A bench heater for sample tubes has one rotary control on its front panel, which leans 14° from level. Turning it sets temperature or time, shown on displays beside it; pushing it starts the heating. We need the piece that the fingers hold, 5,000 a year.

Heights are measured from the panel's printed face, along the shaft.

- The encoder's shaft is 6 mm across and its tip stands at 10.1 mm. The top 7 mm has a flat that leaves 4.5 mm.
- A drip dam round the shaft, 12.4 mm across, rises to 1.2 mm. Cover it without touching it.
- The printed area ends 22.8 mm below the shaft's axis and 23 mm to its right.
- Turning takes about 10 N mm, in 20 clicks a turn with no end stop. A change from 37 to 120 °C is 83 clicks.
- Pushing takes about 5.6 N over 0.5 mm.
- No play may be felt on the shaft.
- It stays below 60 °C and is wiped with detergent or alcohol.

Fingers must turn this through 83 clicks and push it without feeling play. At 5,000 a year I mould it in ABS, which is stiff enough below 60 °C; its resistance to alcohol needs a test.

It is 31.5 mm across, so 10 N mm takes only about 0.6 N at the edge (10 / 15.75), and 7 mm of panel stays free below it. The 56 grip ribs run along the mould's pull, so no slides are needed. With no end stop and the value on a display, it has no pointer.

A solid disc 9 mm thick would sink as it cools, so it is cored from below to a 2 mm skirt and roof. The shaft seats 7.5 mm deep, which holds the skirt 2.6 mm off the panel, or 2.1 mm when pushed. The hub starts 1 mm up inside the skirt. Flush with it, its flat would strike the end of the shaft's 7 mm flat before seating.

The bore has 0.05 mm of clearance a side. Three crush ribs, each 0.12 mm into the shaft's outline, take up that play.

The part in build123d (millimetres):

```python
"""Knob. z = 0 is the skirt's lower edge, 2.6 mm above the panel's printed face when not pushed; z runs along the shaft, away from the panel."""

from build123d import *

KNOB_D = 31.5
KNOB_H = 9
KNOB_RIBS = 56
KNOB_WALL, KNOB_SEAT, KNOB_CRUSH = 2, 7.5, 0.12  # three crush ribs grip the shaft
SHAFT_D = 6
SHAFT_FLAT = 4.5
UP, DOWN = (Align.CENTER, Align.CENTER, Align.MIN), (Align.CENTER, Align.CENTER, Align.MAX)


def shaft_section(grow):
    with BuildSketch() as section:
        Circle(SHAFT_D / 2 + grow)
        with Locations((0, SHAFT_FLAT - SHAFT_D / 2 + grow)):
            Rectangle(SHAFT_D + 1, SHAFT_D, align=(Align.CENTER, Align.MIN), mode=Mode.SUBTRACT)
    return section.sketch


roof = KNOB_H - KNOB_WALL
with BuildPart() as knob:
    Cone(KNOB_D / 2 - 0.5, KNOB_D / 2 - 0.7, KNOB_H - 0.4, align=UP)
    with Locations((0, 0, KNOB_H)):
        Cone(KNOB_D / 2 - 0.7, KNOB_D / 2 - 2.5, 0.4, align=DOWN)  # a shallow bevel round its face
    with PolarLocations(KNOB_D / 2 - 0.6, KNOB_RIBS):
        Cone(0.6, 0.5, KNOB_H - 0.5, align=UP)
    Cone(KNOB_D / 2 - 0.5 - KNOB_WALL, KNOB_D / 2 - 0.7 - KNOB_WALL, roof, align=UP, mode=Mode.SUBTRACT)
    with BuildSketch(Plane.XY.offset(1)):
        add(shaft_section(1.25))
    extrude(amount=roof - 1, taper=-1)
    fillet(knob.edges().filter_by_position(Axis.Z, roof - 0.1, roof + 0.1).filter_by(Plane.XY), 0.5)
    with BuildSketch():
        add(shaft_section(0.05))  # takes the encoder's flatted 6 mm shaft
    extrude(amount=KNOB_SEAT, mode=Mode.SUBTRACT)
    chamfer(knob.faces().filter_by(Plane.XY).sort_by(Axis.Z)[1].inner_wires()[0].edges(), 0.4)
    for angle, reach in ((90, SHAFT_FLAT - SHAFT_D / 2), (225, SHAFT_D / 2), (315, SHAFT_D / 2)):
        with Locations(Rot(0, 0, angle) * Pos(reach + 0.5 - KNOB_CRUSH, 0, 1.8)):
            Cylinder(0.5, KNOB_SEAT - 1.8, align=UP)

result = knob.part
```
